A small robot's track wheel has a toothed body with a plain rim of 30.6 mm on its inner side, and needs a matching rim on its outer side, 4,000 a year. The body offers a flat face with a central spigot, 6.4 mm in diameter and 1.6 mm high, round a screw head that stands 1.8 mm above the face, and pilot holes for two 2.2 mm tapping screws with 4.2 mm heads, 12 mm apart across the centre. The track lies on both rims and pulls with up to 8.9 N, indoors.

Both rims must carry the track at one height, so this one is also 30.6 mm in diameter. Everything else about it can be flat, and a flat disc can be laser-cut without a mould. Acrylic cuts cleanly and is stiff enough for a pull of 8.9 N.

A thickness of 2 mm covers the central screw's head, which stands 1.8 mm high, so nothing projects at the centre.

The bore is 6.6 mm. With 0.1 mm all round the spigot, it centres the rim without being forced on, which matters in a brittle plastic.

The two screw holes are 2.4 mm, so the screws pass freely and cut their thread only in the body. Between bore and screw hole 6 - 1.2 - 3.3 = 1.5 mm is left. That is the weak place, and the screws should be tightened gently.

CAD program (FreeCAD, mm):

```python
"""Sprocket outer disc."""

import FreeCAD as App
import Part
from FreeCAD import Vector

DISC_D = 30.6
DISC_T = 2
DISC_SCREWS = 12
DISC_HOLE = 2.4
SPIGOT_D = 6.4
SPIGOT_PLAY = 0.2

disc = Part.makeCylinder(DISC_D / 2, DISC_T)
disc = disc.cut(Part.makeCylinder((SPIGOT_D + SPIGOT_PLAY) / 2, DISC_T + 2, Vector(0, 0, -1)))
for x in (-DISC_SCREWS / 2, DISC_SCREWS / 2):
    disc = disc.cut(Part.makeCylinder(DISC_HOLE / 2, DISC_T + 2, Vector(x, 0, -1)))

result = disc
Part.show(result)
```
